Needed 50,000 times a year: a visible cover that hides the lock nut on top of a tap's column and sheds splashes, while the lever's 8 mm square post moves through it. With the column's top as zero, the column has a mouth 37.2 mm across and 3 mm deep; in it stands the nut, 33.4 mm across, with a 1.5 mm O-ring in a 31.4 mm groove centred at −1.3 mm, and a 32 mm head up to +4 mm. The post tilts 12.5° each way about a pivot at −3 mm and also swings round, and the lever's underside leaves free a ball of 19.9 mm radius about that pivot, cut off by a plane 17 mm from it and square to the post.

The cover carries no load and has to look like metal, so it is moulded in plating-grade ABS and chromed.

Its outside is a sphere of 19.1 mm radius about the pivot. The lever therefore keeps 0.8 mm of clearance at every tilt. The top is cut flat at 10.5 mm, which leaves about 0.9 mm to the lever's lower plane at full tilt. The 25.5 mm opening clears the post's sweep by over 4 mm.

A skirt, 36.6 mm across and 2.7 mm deep, centres the dome in the column's mouth. Its 33.8 mm bore squeezes the O-ring by about 19%, which holds the dome without a clip or an undercut. A small chamfer leads the ring in.

The wall is 1.2 mm from about 3 mm above the rim upwards and thickens to about 2 mm at the rim; the skirt has 0.7° of draft. The rim overlaps the column by only about 0.3 mm, so the mouth's diameter must be held closely.

The model, in CadQuery:

```python
"""Trim dome. z = 0 is the rim that stands on the column."""

from math import radians, tan
import cadquery as cq

TOP_Z = 137
EDGE_BREAK = 0.4
PIVOT_H = 30
SEAT_Z = 104
PIVOT_Z = SEAT_Z + PIVOT_H
DOME_R = 19.1
DOME_WALL, DOME_H, DOME_OPENING_D = 1.2, 10.5, 25.5
SKIRT_D, SKIRT_BORE_D, SKIRT_H, SKIRT_DRAFT = 36.6, 33.8, 2.7, 0.7

draft, skirt, inside = tan(radians(SKIRT_DRAFT)), SKIRT_D / 2, SKIRT_BORE_D / 2
pivot = cq.Workplane("XY", origin=(0, 0, PIVOT_Z - TOP_Z))

skirt_ring = (
    cq.Workplane("XZ")
    .polyline([(0, 0), (0, -SKIRT_H), (skirt - SKIRT_H * draft, -SKIRT_H), (skirt, 0)])
    .close()
    .revolve(360, (0, 0, 0), (0, 1, 0))
)
bore = (
    cq.Workplane("XZ")
    .polyline([(0, DOME_H), (0, -DOME_H), (inside + DOME_H * draft, -DOME_H), (inside - DOME_H * draft, DOME_H)])
    .close()
    .revolve(360, (0, 0, 0), (0, 1, 0))
)
cavity = pivot.sphere(DOME_R - DOME_WALL).intersect(bore)
opening = cq.Workplane("XY").circle(DOME_OPENING_D / 2).extrude(DOME_R, both=True)

dome = (
    pivot.sphere(DOME_R)
    .intersect(cq.Workplane("XY").circle(2 * DOME_R).extrude(DOME_H))
    .union(skirt_ring)
    .cut(cavity)
    .cut(opening)
)
dome = dome.faces("<Z").edges(cq.selectors.RadiusNthSelector(0)).chamfer(EDGE_BREAK)  # lead-in for the O-ring

result = dome
```
